- Closes the rear of an oil-splashed gearbox in a meat grinder and carries the rear bearings of two shafts.
- Datum: the cover's joint face, with the upper shaft's axis as origin; y up, depth to the rear.
- Bearings start 27.6 mm deep: 47 × 14 mm at y = 0, and 40 × 12 mm at y = -71. The shafts need 0.3 mm of end play.
- Jam load: up to 1.8 kN radially on each bearing.
- Inside: a wheel 110 mm across at y = 0, reaching 23.6 mm deep; a 40 mm pinion at y = -71; a screw and 32 mm washer at y = -143, reaching 9.6 mm.
- The gear case's rim is 4.5 mm wide. Its inner edge runs 57 mm from both shafts' axes and 26 mm from the screw's, with straight lines between.
- The gear case has M6 threads at (±43.7, 52.1), (±68, -35.5), (±61.4, -100.3) and (±26.2, -169.2), and 6 mm dowels at (68, -8) and (-68, -63). A gasket lies between.
- Room: 63 mm above the origin, 56 mm deep.
- 3,000 a year.

Two bearing seats must line up with those in another casting, and the whole must hold oil. I cast the cover in aluminium A356. A jam puts 1,800 / (40 × 12) = 3.8 MPa on the smaller seat, so iron would only add weight.

The cavity follows the gear case's opening: 57 mm radius round the two shafts, narrowing to 26 mm round the screw at the bottom. That leaves the wheel's teeth 2 mm at the joint and a little over 1 mm further in, where the draft closes the wall. Walls are about 4.5 mm, with bosses behind the bearings.

The joint face is milled and the seats are bored 0.015 mm over the bearings, so the shafts slide in with their bearings already fitted. Each seat is 0.3 mm deeper than its bearing, which gives the end play. A recess behind the seat, about 9 mm narrower, keeps the bearing's turning inner ring clear of the casting.

Ten ears, 8 mm thick, take eight M6 screws and two dowels. The dowel holes are 6.02 mm, because the dowels and not the screws must place the seats.

The part in FreeCAD (millimetres):

```python
"""Gear cover. X and Y start at the upper shaft's axis; Z runs to the rear from the machine's front panel, with the joint face at z = 292.4."""

import FreeCAD as App
import Part
from FreeCAD import Vector
from math import asin, cos, degrees, radians, sin, tan

CLEAR = {4: 4.5, 5: 5.5, 6: 6.6, 8: 9, 12: 12.5, 16: 16.5}
SLOW = (2, 18, 53)
FAST_CENTRES = 72
SEAT_PLAY = 0.015  # H7: the bearings are tight on their shafts and slide into their seats
LAY_Y = -SLOW[0] * (SLOW[1] + SLOW[2]) / 2
MOTOR_Y = LAY_Y - FAST_CENTRES
JOINT_X = 292
GASKET_T = 0.5
EAR_T = 8
LID_X = 320
GEAR_WALL = 4.5
DRAFT = 1.5
TUB_R, SUMP_R, EAR_D, EAR_OUT, DOWEL_D = 57, 26, 14, 11, 6
REAR_BEARING = (20, 47, 14)
LAY_BEARING = (17, 40, 12)
END_PLAY = 0.3
COVER_X = JOINT_X + 0.8 * GASKET_T  # the screws squeeze the gasket by a fifth
TUB_TURN = degrees(asin((TUB_R - SUMP_R) / (LAY_Y - MOTOR_Y)))


def polar(r, angle, y=0):
    return (r * cos(radians(angle)), y + r * sin(radians(angle)))


SCREW_EARS = [(y, r, a) for y, r, angles in ((0, TUB_R, (50, 130)), (LAY_Y / 2, TUB_R, (0, 180)), (LAY_Y, TUB_R, (-TUB_TURN, 180 + TUB_TURN)), (MOTOR_Y, SUMP_R, (225, 315))) for a in angles]
DOWEL_EARS = [(-8, TUB_R, 0), (LAY_Y + 8, TUB_R, 180)]
COVER_HOLES, DOWELS = ([polar(r + EAR_OUT, a, y) for y, r, a in ears] for ears in (SCREW_EARS, DOWEL_EARS))


def rod(d, z0, z1, at=((0, 0),)):
    """Cylinders along Z."""
    return [Part.makeCylinder(d / 2, z1 - z0, Vector(x, y, z0)) for x, y in at]


def line(z, *points):
    return Part.LineSegment(*[Vector(x, y, z) for x, y in points]).toShape()


def arc(z, *points):
    return Part.Arc(*[Vector(x, y, z) for x, y in points]).toShape()


def circles(body, z, *diameters):
    """The piece's round edges at this z."""
    return [
        e for e in body.Edges
        if isinstance(e.Curve, Part.Circle)
        and abs(e.Curve.Center.z - z) < 0.01
        and any(abs(2 * e.Curve.Radius - d) < 0.5 for d in diameters)
    ]


def cone(d, z0, z1, at=(0, 0), draft=DRAFT):
    """A drafted boss or core, d across at z0 and wider toward z1."""
    height = abs(z1 - z0)
    return Part.makeCone(
        d / 2, d / 2 + height * tan(radians(draft)), height, Vector(at[0], at[1], z0), Vector(0, 0, z1 - z0)
    )


DIE_STOCK = 1.2


def tub_outline(z, grow):
    """The room round the gears at the joint, grown outward."""
    big, small = TUB_R + grow, SUMP_R + grow
    right, left = polar(big, -TUB_TURN, LAY_Y), polar(big, 180 + TUB_TURN, LAY_Y)
    low_right, low_left = polar(small, -TUB_TURN, MOTOR_Y), polar(small, 180 + TUB_TURN, MOTOR_Y)
    return Part.Wire([
        arc(z, (-big, 0), (0, big), (big, 0)),
        line(z, (big, 0), (big, LAY_Y)),
        arc(z, (big, LAY_Y), polar(big, -TUB_TURN / 2, LAY_Y), right),
        line(z, right, low_right),
        arc(z, low_right, (0, MOTOR_Y - small), low_left),
        line(z, low_left, left),
        arc(z, left, polar(big, 180 + TUB_TURN / 2, LAY_Y), (-big, LAY_Y)),
        line(z, (-big, LAY_Y), (-big, 0)),
    ])


def tub(grow0, z0, grow1, z1, round_end):
    """A drafted body between two outlines, its edge at z1 rounded."""
    body = Part.makeLoft([tub_outline(z0, grow0), tub_outline(z1, grow1)], True, True)
    end = [e for e in body.Edges if all(abs(v.Z - z1) < 1e-4 for v in e.Vertexes)]
    return body.makeFillet(round_end, end)


def ear_outline(z, r, half):
    out = r + EAR_OUT
    return Part.Wire([
        arc(z, (out, -half), (out + half, 0), (out, half)),
        line(z, (out, half), (r, half)),
        arc(z, (r, half), (r - half, 0), (r, -half)),
        line(z, (r, -half), (out, -half)),
    ])


def ear(y, r, angle, z0, z1):
    """A drafted ear, pointing outward from the tub."""
    tip = EAR_D / 2 - (z1 - z0) * tan(radians(DRAFT))
    body = Part.makeLoft([ear_outline(z0, r, EAR_D / 2), ear_outline(z1, r, tip)], True, True)
    return body.rotated(Vector(0, 0, 0), Vector(0, 0, 1), angle).translated(Vector(0, y, 0))


def seat(at, d, mouth, floor):
    x, y = at
    lead_in = Part.makeCone((d + 1) / 2, d / 2, 0.5, Vector(x, y, mouth))
    bore = Part.makeCylinder(d / 2, floor - mouth - 0.5, Vector(x, y, mouth + 0.5))
    return lead_in.fuse(bore)


COVER_SEATS = [((0, 0), REAR_BEARING), ((0, LAY_Y), LAY_BEARING)]


def gear_cover_casting():
    s, rim = DIE_STOCK, COVER_X - DIE_STOCK
    cover = tub(GEAR_WALL, rim, GEAR_WALL - 1, LID_X + GEAR_WALL, 4)
    ears = [ear(y, r, a, rim, COVER_X + EAR_T) for y, r, a in SCREW_EARS + DOWEL_EARS]
    cover = cover.multiFuse(ears).removeSplitter()
    for at, (_, d, width) in COVER_SEATS:
        top = LID_X + width + 2 + GEAR_WALL
        cover = cover.fuse(cone(d + 9, top, LID_X, at, draft=2)).removeSplitter()
        cover = cover.makeFillet(3, circles(cover, LID_X + GEAR_WALL, d + 10) + circles(cover, top, d + 9))
    cover = cover.cut(tub(0, rim, -0.8, LID_X, 2))
    for at, (_, d, width) in COVER_SEATS:
        cover = cover.cut(cone(d - 2 * s, LID_X + width - s, LID_X, at))
        cover = cover.cut(cone(d - 9, LID_X + width + 2, LID_X, at))
        cover = cover.makeFillet(
            1.5, circles(cover, LID_X + width + 2, d - 9) + circles(cover, LID_X + width - s, d - 2 * s)
        )
    return cover


cover = gear_cover_casting().cut(rod(500, COVER_X - 5, COVER_X))
for at, (_, d, width) in COVER_SEATS:
    cover = cover.cut(seat(at, d + SEAT_PLAY, LID_X, LID_X + width + END_PLAY))
cover = cover.cut(rod(CLEAR[6], COVER_X, COVER_X + EAR_T, COVER_HOLES))
cover = cover.cut(rod(DOWEL_D + 0.02, COVER_X, COVER_X + EAR_T, DOWELS))

result = cover.removeSplitter()
Part.show(result)
```
